- Guides two electric leads from a forklift's mast to its carriage, on the moving lift ram.
- Leads: 10 mm and 6 mm thick, side by side, the thicker one nearer the truck's middle. Neither may bend tighter than five times its thickness, measured at its centre.
- On the mast side both are clamped with their centres 54 mm behind the pulley's axis, and should rise almost straight from there.
- Shaft: a fixed stub of 19.95 mm diameter, with 28.6 mm between its shoulder and its circlip.
- Motion: up to about 50 rpm, back and forth at every lift. No lubrication in service.
- Dust and some rain, 0 to 40 °C.
- Yearly need: 200.

The leads pull lightly and the pulley turns slowly, so it can run straight on the steel stub. Acetal does that dry and is gentle on the leads' jackets. A ball bearing would add parts for no gain.

The clamp sets the size: 54 less half the thicker lead puts the groove's floor at a radius of 49 mm. That lead then bends at 5.4 times its thickness.

Both grooves are 11 mm wide with round floors, and 10 mm deep, so the thicker lead lies flush with the rim. Lips of 2 mm stand outside and between them, which makes 28 mm and leaves 0.6 mm of end play. The bore is 20.2 mm, chamfered at both ends.

At 200 a year it is turned from rod; a mould would not pay.

CAD program (CadQuery, mm):

```python
"""Cable pulley."""

import cadquery as cq

HOSE_R = 56
HOSE_D = 13
GUIDE_W = 28
GUIDE_GROOVES = (7.5, 20.5)
CABLE_GROOVE = 5.5
HOSE_FLOOR = HOSE_R - HOSE_D / 2 - 0.5
GUIDE_R = 58


def pulley_blank(radius, width):
    return [(11.1, 0), (radius - 1, 0), (radius, 1), (radius, width - 1), (radius - 1, width), (11.1, width), (10.1, width - 1), (10.1, 1)]


def hose_groove(z, radius):
    return (
        cq.Workplane("XZ")
        .moveTo(70, z - radius)
        .lineTo(HOSE_FLOOR + radius, z - radius)
        .threePointArc((HOSE_FLOOR, z), (HOSE_FLOOR + radius, z + radius))
        .lineTo(70, z + radius)
        .close()
        .revolve(360, (0, 0, 0), (0, 1, 0))
    )


pulley = (
    cq.Workplane("XZ")
    .polyline(pulley_blank(GUIDE_R + 1, GUIDE_W))
    .close()
    .revolve(360, (0, 0, 0), (0, 1, 0))
)
for z in GUIDE_GROOVES:
    pulley = pulley.cut(hose_groove(z, CABLE_GROOVE))

result = pulley
```
